A link in a helicopter's rotor head joins the swashplate to a lever above it, and this is the straight piece between its two rod ends. The balls' centres must be 235 mm apart. Each rod end has an M4 stud 8 mm long, with a shoulder 11 mm from its ball's centre. The lower ball's bolt points at the mast and the upper one's lies square to it, so the two eyes stand a quarter turn apart; each ball tilts by about 25° in its eye. The link pushes and pulls with about 150 N and turns with the rotor at 840 rpm, its lower ball 52 mm and its upper ball 84 mm from the mast's axis. It stands in rain and dust. Make 200 a year.

Both rod ends seat on their shoulders, so the rod is 235 − 22 = 213 mm long and its faced ends set the link's length. Each end is tapped M4, 9 mm deep, so that the stud never bottoms.

Shim rings set the angle between the eyes. The threads start where they happen to, so with both shoulders bare and tight the eyes could be up to 90° off their quarter turn, and the two balls take up less than 50° between them: such a link would bind. So one shoulder gets up to three shim rings 4 x 8 x 0.1 before the link is fitted. Each is worth 0.1 / 0.7 of a turn, or 51°, and an eye stands the same after half a turn, so one choice from none to three always brings the eyes within 26° of square. Shared out, that is 13° for each ball. The lower one also tilts by up to 15°, 7° from the link's lean and 8° from the swashplate, and both together make 20° of its 25°. The link grows by 0.3 mm at most, which the adjustable link from the lever to the blade takes up.

A diameter of 6 mm leaves 1 mm of wall round the thread, where 5 mm would leave half that. As a pin-ended strut it buckles at about 2.2 kN, far above 150 N.

Spinning bends it too. The rod weighs 0.048 kg and its middle runs 67 mm from the axis, so it is thrown outward with about 25 N, which gives some 38 MPa.

Stainless 303 comes as ground bar, taps cleanly and needs no coating outdoors. The only work is to face and tap both ends on a lathe.

CAD program (FreeCAD, mm):

```python
"""Mixer rod."""

import FreeCAD as App
import Part
from FreeCAD import Vector

Z = Vector(0, 0, 1)
PITCH = {3: 0.5, 4: 0.7, 5: 0.8, 6: 1, 8: 1.25, 10: 1.5}
EYE_NECK = 11
EYE_STUD = 8
LINK_ROD = 6
LONG_LINK = 235


def drill(part, d, spots, way, depth):
    return part.cut([Part.makeCylinder(d / 2, depth, p, way) for p in spots])


def tap(part, d, spots, way, depth):
    """Blind tapped holes, with the drill's run under the thread."""
    part = drill(part, d, spots, way, depth)
    return drill(part, round(d - PITCH[d], 1), spots, way, depth + 2 * PITCH[d])


def link_rod(centres, end=EYE_NECK):
    """The rod of a link whose balls lie so far apart; it stops that far short of each."""
    rod = Part.makeCylinder(LINK_ROD / 2, centres - 2 * end, Vector(0, 0, end), Z)
    rod = tap(rod, 4, [Vector(0, 0, end)], Z, EYE_STUD + 1)
    rod = tap(rod, 4, [Vector(0, 0, centres - end)], Vector(0, 0, -1), EYE_STUD + 1)
    return rod


def make_mixer_rod():
    """On assembly one rod end gets up to three shim rings 4 x 8 x 0.1, which bring the eyes within 26 degrees of square."""
    return link_rod(LONG_LINK)


result = make_mixer_rod()
Part.show(result)
```
